In the nose of a robot's wrist, a ball bearing's outer ring needs holding in its bore. The bearing is 8 × 16 × 5 mm and slides in a 16 mm seat, flush with the floor of a pocket 48 mm wide. Its inner ring is 10.6 mm across, and a 10 mm shaft carries on through the pocket.

A reducer is bolted over the pocket. Its end face stops 1.1 mm above the floor and is solid from 16 mm outward. An O-ring of 44 mm bore and 1.5 mm cord lies in the same gap and must stay centred and be squeezed by the reducer alone.

Thrust from the gears stays under 100 N, either way. There is grease on the bearing side. Yearly need: 300.

One flat ring can do both jobs: stop the bearing and centre the O-ring. It is laser-cut from 1 mm DC01 sheet and zinc-plated, since it has no fit that needs turning.

The thickness comes from the 1.1 mm gap. At 1 mm the disc leaves 0.1 mm of play, so the reducer seats on its own face and still squeezes the O-ring from 1.5 to 1.1 mm.

The outside is 44 mm, the O-ring's bore, so the ring sits round the disc and cannot wander inward. The hole is 13 mm. It covers the outer 1.5 mm of the bearing's outer ring and stays 1.2 mm clear of the inner ring and 1.5 mm clear of the shaft. The reducer's face backs the disc from 16 mm outward, so under 100 N only that narrow lip is loaded.

The part in build123d (millimetres):

```python
"""Bearing disc."""

import math
from typing import NamedTuple
from build123d import *

PITCH = {3: 0.5, 4: 0.7, 5: 0.8, 6: 1, 8: 1.25, 10: 1.5, 12: 1.75, 16: 2}
TAP_DRILL = {3: 2.5, 4: 3.3, 5: 4.2, 6: 5, 8: 6.8, 10: 8.5, 12: 10.2, 16: 14}
SIDES = {"+X": (1, 0, 0), "-X": (-1, 0, 0), "+Y": (0, 1, 0), "-Y": (0, -1, 0), "+Z": (0, 0, 1), "-Z": (0, 0, -1)}


def spot(side, level, u=0, v=0):
    """A point of the face that looks to that side: u, v are y, z on an X face, x, z on a Y face and x, y on a Z face."""
    return {"X": (level, u, v), "Y": (u, level, v), "Z": (u, v, level)}[side[1]]


def on(side, level, u=0, v=0, turn=0):
    """A place on that face, with its z looking out."""
    return Plane(spot(side, level, u, v), (0, 1, 0) if side[1] == "X" else (1, 0, 0), SIDES[side]).location * Rot(0, 0, turn)


def sheet_plane(side, level):
    return {"X": Plane.YZ.offset(level), "Y": Plane.XZ.offset(-level), "Z": Plane.XY.offset(level)}[side[1]]


def outline(corners, plane=Plane.XY):
    """A face through corners (u, v) or (u, v, radius)."""
    points, turns = [Vector(*c[:2]) for c in corners], []
    for k, corner in enumerate(corners):
        here, r = points[k], corner[2] if len(corner) > 2 else 0
        back, ahead = (points[k - 1] - here).normalized(), (points[(k + 1) % len(points)] - here).normalized()
        half = math.radians(back.get_angle(ahead)) / 2
        turns.append([here + back * (r / math.tan(half)), here + (back + ahead).normalized() * (r / math.sin(half) - r), here + ahead * (r / math.tan(half))] if r else [here])
    edges = []
    for turn, following in zip(turns, turns[1:] + turns[:1]):
        if len(turn) > 1:
            edges.append(Edge.make_three_point_arc(*turn))
        if (following[0] - turn[-1]).length > 1e-6:
            edges.append(Edge.make_line(turn[-1], following[0]))
    return plane * Face(Wire(edges))


def swept(cut):
    """The solids that one feature takes away."""
    if cut.kind in ("face", "pocket", "slot", "slit"):
        return [Solid.extrude(outline(cut.points, sheet_plane(cut.side, cut.level)), Vector(SIDES[cut.side]) * cut.depth)]
    r, floor = cut.d / 2, cut.depth if cut.kind == "spot" else -cut.depth
    wall = [(r + cut.lead, 0), (r, -cut.lead), (r, floor)] if cut.lead else [(r, 0), (r, floor)]
    if cut.kind == "tap":
        wall += [(TAP_DRILL[cut.d] / 2, floor), (TAP_DRILL[cut.d] / 2, floor - 2 * PITCH[cut.d])]
    hole = Solid.revolve(outline([(0, 0), *wall, (0, wall[-1][1])], Plane.XZ), 360, Axis.Z)
    return [on(cut.side, cut.level, *p) * hole for p in cut.points]


def machine(cuts):
    """Takes the machined features out of the part that is being built: faces and bores first, then the holes."""
    for kinds in (("face", "pocket", "slot", "slit"), ("bore",), ("spot", "back", "tap", "ream"), ("drill",)):
        if tools := [solid for cut in cuts if cut.kind in kinds for solid in swept(cut)]:
            add(tools, mode=Mode.SUBTRACT)


class Turned(NamedTuple):
    """A turned section: outside and bore as (diameter, z), both with z rising."""
    outside: list
    inside: list = []


def steps(start, *lands, edge=0):
    """(diameter, z) along lands (diameter, up to z). edge chamfers both ends: positive on a shaft, negative in a bore."""
    points = []
    for d, end in lands:
        points += [(d, start), (d, end)]
        start = end
    if edge:
        (d0, z0), (d1, z1) = points[0], points[-1]
        points = [(d0 - 2 * edge, z0), (d0, z0 + abs(edge)), *points[1:-1], (d1, z1 - abs(edge)), (d1 - 2 * edge, z1)]
    return points


def spin(outside, inside=(), mode=Mode.ADD):
    """Revolves a turned section about z."""
    inside = inside or [(0, outside[0][1]), (0, outside[-1][1])]
    revolve(outline([(d / 2, z) for d, z in [*outside, *reversed(inside)]], Plane.XZ), Axis.Z, mode=mode)


NOSE_RING = 44
piece = Turned(steps(0, (NOSE_RING, 1)), steps(0, (13, 1)))
cuts = ()

with BuildPart() as part:
    spin(*piece)
    machine(cuts)

result = part.part
```
